Below the lifting deck of a microplate sealer, this part joins two blocks, carries the belt drive and rests on two lift pins. Seen from behind, in mm right of the track's middle and up from the bench with the deck lowest, the blocks have M4 threads at ±223, 79 and 89; the pins' 6 mm ends are at ±90, 24, and bring 50 N; a NEMA 17 motor (22 mm spigot, M3 on a 31 mm square) sits behind at 195, 64, and must slide 4 in and 2 out; the belt's idler stud, M4, is at -195, 64; a cover mount, M3, at 164.5, 54 and 74; a sensor, M3, at 150, 65 and 77. A wall, open round the motor, stands 5 behind the blocks; leads enter through it at 45, 28; the floor is at 12, the deck at 95; 80 are needed yearly.

Only 5 mm separates the blocks from the wall, and the part moves up and down in that gap. It is a flat 4 mm plate of 6061 aluminium, laser-cut and anodised, which leaves 1 mm free. The screws to the blocks and the idler stud are countersunk for the same reason.

Two legs, 24 mm wide, reach down to the pins and end at 15 mm, 3 mm above the floor. Between them the lower edge is at 52 mm, so the leads that enter at 28 mm pass beneath. The pin holes are reamed to 6 mm. Each takes 25 N, or 25 / (6 x 4) = 1 MPa.

The motor's four screw holes and its spigot opening are slots with 6 mm of travel: 4 mm inward to loop on the belt, 2 mm outward to tension it. Round the motor the plate runs down to 43 mm, which leaves 3.8 mm of metal below the lower screw slots.

The model, in CadQuery:

```python
"""Rear cheek."""

import cadquery as cq


def grid(us, vs):
    return [(u, v) for u in us for v in vs]


def pair(half, middle=0):
    return middle - half, middle + half


CLEAR = {2.5: 2.9, 3: 3.4, 3.5: 3.9, 4: 4.5, 5: 5.5, 6: 6.6}
SINK = {3: 6.3, 3.5: 8.2, 4: 9.4, 5: 10.4, 6: 12.6}  # ISO 15065
DECK_Z = 95
FOLLOWERS = pair(90)
FOLLOWER_Z = 24
FOLLOWER_TIP = 6
BLOCK_X = 223
BLOCK = (14, 84, 22)
CHEEK_HOLES = (79, 89)
CHEEK_T = 4
PULLEY_X = 195
PULLEY_Z = 64
STEPPER_HOLES, TAKE_UP = grid(pair(15.5), pair(15.5)), (-4, 2)  # NEMA 17, and how far it slides to fit and tension the belt
MOUNT_X = 164.5
MOUNT_HOLES = pair(10)
HOME, SENSOR_HOLES = (150, 76), pair(6, -5)


def countersink(body, points, m, depth):
    """In thin sheet the hole is wider, so that a land is left."""
    d = max(CLEAR[m], round(SINK[m] - 1.4 * depth, 1))
    return body.pushPoints(points).cskHole(d, SINK[m], 90)


left, right = pair(BLOCK_X + BLOCK[0] / 2)
outline = [(left, DECK_Z), (left, 52)]
for x in FOLLOWERS:
    x0, x1 = pair(12, x)
    outline += [(x0, 52), (x0, FOLLOWER_Z - 9), (x1, FOLLOWER_Z - 9), (x1, 52)]
outline += [
    (MOUNT_X - 8, 52),
    (MOUNT_X - 8, PULLEY_Z - 21),
    (right, PULLEY_Z - 21),
    (right, DECK_Z),
]

cheek = (
    cq.Workplane("XZ")
    .polyline(outline)
    .close()
    .extrude(-CHEEK_T)
    .pushPoints(grid(FOLLOWERS, [FOLLOWER_Z]))
    .hole(FOLLOWER_TIP)
)
cheek = countersink(cheek, grid(pair(BLOCK_X), CHEEK_HOLES), 4, CHEEK_T)

# slots to tension the belt
travel = TAKE_UP[1] - TAKE_UP[0]
slot_x = PULLEY_X + sum(TAKE_UP) / 2
cheek = (
    cheek.pushPoints([(slot_x, PULLEY_Z)])
    .slot2D(travel + 22.3, 22.3)
    .cutBlind(-CHEEK_T)
    .pushPoints([(slot_x + x, PULLEY_Z + z) for x, z in STEPPER_HOLES])
    .slot2D(travel + CLEAR[3], CLEAR[3])
    .cutBlind(-CHEEK_T)
)

cheek = countersink(cheek, [(-PULLEY_X, PULLEY_Z)], 4, CHEEK_T)
result = (
    cheek.pushPoints([(MOUNT_X, PULLEY_Z + z) for z in MOUNT_HOLES])
    .hole(CLEAR[3])
    .pushPoints([(HOME[0], HOME[1] + z) for z in SENSOR_HOLES])
    .hole(3)
)
```
